One member has to carry a hose drum from one side only, and lead a hose from deck level to the drum's centre. Datum: x along the drum's axis from the cart's centre plane, heights from the deck.

- Drum axis at 270 mm. The drum sweeps 185 mm radius from x = -197 to +135, and its two sleeves are bored 42.6 mm.
- A turned nose piece takes over at x = -173.
- Support: two upright plates, 48 mm long, centred at x = -42. They hold the member with its centre at 30 mm.
- The hose is 20 mm thick and bends no tighter than 90 mm. Its fitted ends are 25.4 mm across and must pass through.
- Loads: 200 N at x = -31, plus a 150 N shove at x = -248 in any direction.

Outdoors; 3,000 a year.

A steel tube can be bracket, drum axle and hose duct at once. I use 42 x 3 mm mild steel: it suits the sleeves, and its 36 mm bore passes the 25.4 mm hose ends.

Axis and support are 240 mm apart, so one half-circle of 120 mm radius joins them. That is gentler than the hose's 90 mm limit and nearly three tube diameters, an easy bend. The inside of the bend clears the drum's rim by 31 mm.

The top leg runs straight for 285 mm, from x = 112 to the nose piece. The lower leg runs to x = -72, just past the support plates, and stays open for the hose.

Stress peaks at the outermost point of the bend, x = 232. With the shove acting downward, 200 N x 263 mm plus 150 N x 480 mm is 125 Nm, or 37 MPa against 235. The tube is welded to its plates and powder coated.

The part in CadQuery (millimetres):

```python
"""Arm. The origin lies on the drum's axis, 270 mm above the deck, in the cart's centre plane; x runs along the axis and y is up."""

import cadquery as cq

CIRCLIP_T = 1.75
ARM_D, ARM_WALL, ARM_BEND, ARM_KNEE_X, ARM_FOOT_X = 42, 3, 120, 112, -72
BOSS_L = 26
BOSS_NOSE = 14
FLANGE_T = 1.2
OUTER_X = -143
SLEEVE_COLLAR = 3.5
THRUST_T = 4
DRAG_L = 28
DRAG_X = OUTER_X - FLANGE_T - SLEEVE_COLLAR - THRUST_T
CIRCLIP_X = DRAG_X - DRAG_L - THRUST_T
NOSE_X = CIRCLIP_X - CIRCLIP_T - BOSS_NOSE


def arm_path():
    return (
        cq.Workplane("XY")
        .moveTo(ARM_FOOT_X, -2 * ARM_BEND)
        .lineTo(ARM_KNEE_X, -2 * ARM_BEND)
        .threePointArc((ARM_KNEE_X + ARM_BEND, -ARM_BEND), (ARM_KNEE_X, 0))
        .lineTo(NOSE_X + BOSS_L, 0)
        .wire()
    )


path = arm_path()
d = ARM_D
bore = ARM_D - 2 * ARM_WALL

result = (
    cq.Workplane("YZ", origin=(ARM_FOOT_X, -2 * ARM_BEND, 0))
    .circle(d / 2)
    .circle(bore / 2)
    .sweep(path)
)
```
